An electric actuator that lifts a cleaning tool pushes against this anchor on top of a robot's steel deck. The actuator ends in a fork with a slot 3.6 mm wide that reaches 12 mm past a 6 mm pin; the pin's axis lies 23.6 mm above the deck, and two M4 threads in the deck are 16 mm apart, in a line parallel to the actuator and 14 mm to one side of the fork's middle, one 8 mm ahead of the pin and one 8 mm behind it. The fork reaches 6 mm below the pin's axis; the actuator's housing begins 16 mm from the pin and reaches 12 mm below its axis. The force is 450 N at peak, along the actuator in either direction, and 4,500 anchors a year are wanted for a dry but dusty space.

The fork's slot asks for a single upright plate, so this is an L of 3 mm S355 with 0.3 mm of play on each side in the slot, of which the coating leaves a good 0.2 mm. It is laser-cut, folded and powder-coated.

The push runs edgewise along the plate, its strong direction. Near the pin the plate narrows to 12 mm, 6 mm to each side, well clear of the slot's end at 12. Below the fork it widens to 28 mm.

The neck starts 8 mm under the pin: 450 × 8 / 72 = 50 MPa. Beside the pin hole about 3 mm of metal remains, and shear there is 450 / 17.7 = 25 MPa.

The foot is 28 mm long against tipping. With 450 N at 23.6 mm height, the more loaded screw pulls with about 450 N, which an M4 carries easily. That bends half the foot at 450 × 14 / 21 = 300 MPa, close to yield: to be proved. The 6.1 mm pin hole is drilled after folding, so its height is right. It is plugged during coating: 0.07 mm of powder all round would leave only 5.96 mm for the 6 mm pin.

The model, in CadQuery:

```python
"""Actuator lug."""

import math
import cadquery as cq

CLEAR = {3: 3.4, 4: 4.5, 5: 5.5, 6: 6.6}  # clearance holes
DECK_Z = 142
DECK_T = 5
DECK_TOP = DECK_Z + DECK_T
BRACKET_T = 3
LINK_L = 60
LINK_RISE = 30
LIFT, PIVOT_Z, HORN_L, HORN_LEAD = 30, 86, 60, 14  # sizes of the tool's lift and of the lever that the actuator moves; they set the height of its pin above the floor
DROOP = math.asin(LIFT / 2 / LINK_L)
HORN_TIP = cq.Vector(
    HORN_LEAD * math.cos(DROOP) + HORN_L * math.sin(DROOP),
    HORN_L * math.cos(DROOP) - HORN_LEAD * math.sin(DROOP),
)
ACTUATOR_Z = PIVOT_Z + LINK_RISE + HORN_TIP.y
ACTUATOR_PIN = 6
LUG_SCREWS = ((-14, -8), (-14, 8))

pin = ACTUATOR_Z - DECK_TOP
half = BRACKET_T / 2
bend = 2 * BRACKET_T  # outer radius; the inner radius is one thickness

strip = (
    cq.Workplane("XZ")
    .moveTo(-22, 0)
    .lineTo(half - bend, 0)
    .tangentArcPoint((half, bend), relative=False)
    .lineTo(half, pin + 7)
    .lineTo(-half, pin + 7)
    .lineTo(-half, bend)
    .threePointArc(
        (
            half - bend + BRACKET_T * math.sqrt(0.5),
            bend - BRACKET_T * math.sqrt(0.5),
        ),
        (half - bend, BRACKET_T),
    )
    .lineTo(-22, BRACKET_T)
    .close()
    .extrude(14, both=True)
)

outline = (
    cq.Workplane("YZ")
    .polyline([(-14, 0), (14, 0), (14, 14), (6, pin - 8), (6, pin + 7), (-6, pin + 7), (-6, pin - 8), (-14, 14)])
    .close()
    .moveTo(0, pin)
    .circle(ACTUATOR_PIN / 2 + 0.05)
    .extrude(30, both=True)
)

screws = cq.Workplane("XY").pushPoints(LUG_SCREWS).circle(CLEAR[4] / 2).extrude(6, both=True)

result = strip.intersect(outline).cut(screws)
```
